A stepper motor moves a laboratory machine's labware deck sideways through a rack. Design the pinion. Heights are above the pedestal face through which the motor's shaft rises.

- Shaft: 5 mm, vertical, ending at 14 mm, with a flat 0.5 mm deep along all of this length.
- Rack: steel, module 1, 20 degrees, between heights 8 and 16 mm. Its pitch line is 9 mm from the shaft's axis.
- Total backlash 0.1 mm, half of it already cut in the rack.
- Motor torque at most 0.42 N m. The deck travels 276 mm each way on a level rail.
- Room: the deck's ceiling is at 16 mm. The guide rail's side is 12.5 mm from the axis, and the rack's screw heads 11.6 mm.
- It must come off the shaft for service.
- Dry surroundings under the deck, with little lubrication.
- 300 a year.

A 9 mm pitch radius at module 1 means 18 teeth, with a tip diameter of 20 mm. That clears the guide rail by 2.5 mm.

The blank is turned from brass C360 and the teeth are hobbed. Brass cuts easily and runs well on steel. It is also the softer of the two, so wear falls on this small part and not on the long rack.

Full torque gives 0.42 / 0.009 = 47 N at the teeth. They are 7.5 mm wide, and 6.5 mm of that meets the rack. With a form factor of 0.3 the root sees 47 / (6.5 x 1 x 0.3) = 24 MPa. Each tooth is 0.05 mm thin, which is the pinion's half of the backlash.

Below the teeth is a hub 15 mm in diameter and 6.5 mm high. It is smaller than the 15.5 mm root circle, so the hob runs out freely. An M3 set screw in the hub bears on the shaft's flat without cutting into a tooth.

CAD program (CadQuery, mm):

```python
"""Pinion. z = 0 is the hub's lower end, 0.5 mm above the pedestal face."""

from math import acos, cos, pi, radians, sin, tan
import cadquery as cq

MODULE = 1
TEETH = 18
BACKLASH = 0.1
PINION_H, HUB_D, HUB_H, SHAFT_D = 14, 15, 6.5, 5

pitch_r = MODULE * TEETH / 2
base_r, root_r, tip_r = pitch_r * cos(radians(20)), pitch_r - 1.25 * MODULE, pitch_r + MODULE


def polar(r, a):
    return r * cos(a), r * sin(a)


def flank(r, side, mid):
    """Point at radius r on one side of the tooth centred on the angle mid; radial below the base circle."""
    roll = acos(min(1, base_r / r))
    a = (pi * MODULE - BACKLASH) / 4 / pitch_r + tan(radians(20)) - radians(20) - tan(roll) + roll
    return polar(r, mid + side * a)


pitch_angle = 2 * pi / TEETH

teeth = cq.Workplane("XY", origin=(0, 0, HUB_H)).moveTo(*flank(root_r, -1, 0))
for i in range(TEETH):
    mid = i * pitch_angle
    teeth = (
        teeth.lineTo(*flank(base_r, -1, mid))
        .threePointArc(flank(pitch_r + 0.2, -1, mid), flank(tip_r, -1, mid))
        .threePointArc(polar(tip_r, mid), flank(tip_r, 1, mid))
        .threePointArc(flank(pitch_r + 0.2, 1, mid), flank(base_r, 1, mid))
        .lineTo(*flank(root_r, 1, mid))
        .threePointArc(polar(root_r, mid + pitch_angle / 2), flank(root_r, -1, mid + pitch_angle))
    )
teeth = teeth.close().extrude(PINION_H - HUB_H)

pinion = (
    cq.Workplane("XY")
    .circle(HUB_D / 2)
    .extrude(HUB_H)
    .union(teeth)
    .cut(cq.Workplane("XY").circle(SHAFT_D / 2).extrude(PINION_H))
    .cut(cq.Workplane("YZ", origin=(-HUB_D / 2, 0, HUB_H / 2)).circle(3 / 2).extrude(HUB_D / 2))
)

result = pinion
```
